The drawbar of a BT30 spindle holds each tool holder by a stud screwed into the holder's small end. Distances are in mm from the face where the stud seats.

- Into the holder: bore 12.5 H8, 7 deep, its mouth bevelled 0.5; then M12 x 1.75 down to 26 deep.
- Toward the drawbar, to MAS P30T: collar 16.5 across, neck 7, knob 11 across with a 45 degree shoulder at 18, end at 23.
- Pull: 6 kN, applied afresh at every tool change, with a margin of 3 on yield.
- The drawbar's steel fingers slide on the shoulder each time.
- The user fits it with a spanner, at 20 N m.
- The shoulder must run true, within 0.02, to the diameter that fits the bore.
- 2,000 a year.

The neck decides the strength: 6,000 N on 7 mm is 156 MPa. A margin of 3 needs 470 MPa of yield, and the core of hardened 20MnCr5 has over 600. Radii of 1.5 at both ends of the neck ease the repeated load.

The fingers would wear a soft shoulder, so the head is carburised. The thread is left soft and tough. After hardening, the pilot, knob and shoulder are ground between centres. For that, both ends have 60 degree centre holes, 4.25 across at the mouth with a pilot drilling of 2. In pointed 90 degree cones, 2.5 across and 1.25 deep, a 60 degree centre would touch only with its tip. The 8 across the knob's end leaves room for the wider mouth, and the hole there, 4.3 deep, ends 0.7 short of the shoulder and so clear of the neck.

The pilot is 4 long and centres the stud. A relief 9.6 across follows it, so that the thread can be cut cleanly. The thread ends at 20, which gives 11.7 of full engagement and keeps the tip 6 short of the tapped hole's end. The 0.5 radius under the collar sits inside the bore's bevel, and the face seats flat.

The collar is 5 thick, with two flats 13 apart for the spanner.

The part in CadQuery (millimetres):

```python
"""Pull stud."""

import cadquery as cq

PILOT_D = 12.5
STUD_THREAD = 12
COLLAR_D, COLLAR_L, COLLAR_FLATS = 16.5, 5, 13
KNOB_D, KNOB_Z, KNOB_END, KNOB_LEAD, KNOB_TIP_D = 11, 18, 23, 2.5, 8
STUD_NECK_D, STUD_NECK_R, STUD_SEAT_R = 7, 1.5, 0.5
STUD_L, STUD_PILOT_L, STUD_EDGE, STUD_RELIEF_D = 20, 4, 1.3, 9.6
CENTRE_D, CENTRE_DRILL_D, CENTRE_L = 4.25, 2, 4.3  # 60 degree centre holes, for grinding
CENTRE_CONE_L = (CENTRE_D - CENTRE_DRILL_D) / 2 * 3**0.5
CENTRE_DRILL_L = CENTRE_L - CENTRE_DRILL_D / 2 / 3**0.5  # as far as the drill's 120 degree point
STUD_RELIEF_Z = STUD_PILOT_L + STUD_NECK_R
KNOB_ROOT = KNOB_Z - (KNOB_D - STUD_NECK_D) / 2


def section(*points):
    """Half of an axial section, from its (diameter, z) corners."""
    return cq.Workplane("XZ").polyline([(d / 2, z) for d, z in points]).close()


def corners(*places):
    """A filter for the round edges at these (diameter, z)."""
    return lambda e: e.geomType() == "CIRCLE" and any(
        abs(e.radius() - d / 2) < 1e-3 and abs(e.Center().z - z) < 1e-3 for d, z in places
    )


stud = (
    section((0, CENTRE_L - KNOB_END), (CENTRE_DRILL_D, CENTRE_DRILL_L - KNOB_END), (CENTRE_DRILL_D, CENTRE_CONE_L - KNOB_END),
            (CENTRE_D, -KNOB_END), (KNOB_TIP_D, -KNOB_END), (KNOB_D, KNOB_LEAD - KNOB_END),
            (KNOB_D, -KNOB_Z), (STUD_NECK_D, -KNOB_ROOT), (STUD_NECK_D, -COLLAR_L), (COLLAR_D, -COLLAR_L), (COLLAR_D, 0),
            (PILOT_D, 0), (PILOT_D, STUD_RELIEF_Z), (STUD_THREAD, STUD_RELIEF_Z),
            (STUD_THREAD, STUD_L), (CENTRE_D, STUD_L), (CENTRE_DRILL_D, STUD_L - CENTRE_CONE_L),
            (CENTRE_DRILL_D, STUD_L - CENTRE_DRILL_L), (0, STUD_L - CENTRE_L))
    .revolve(360, (0, 0, 0), (0, 1, 0))
    .edges().filter(corners((STUD_NECK_D, -KNOB_ROOT), (STUD_NECK_D, -COLLAR_L))).fillet(STUD_NECK_R)
    .edges().filter(corners((COLLAR_D, -COLLAR_L), (STUD_THREAD, STUD_L))).chamfer(STUD_EDGE)
    .edges().filter(corners((PILOT_D, 0))).fillet(STUD_SEAT_R)
)

# thread relief
relief = (
    cq.Workplane("XZ")
    .moveTo(STUD_RELIEF_D / 2 + STUD_NECK_R, STUD_RELIEF_Z)
    .circle(STUD_NECK_R)
    .revolve(360, (0, 0, 0), (0, 1, 0))
)
stud = stud.cut(relief)

# Spanner flats
stud = stud.intersect(cq.Workplane("XY").box(2 * COLLAR_D, COLLAR_FLATS, 3 * KNOB_END))

result = stud
```
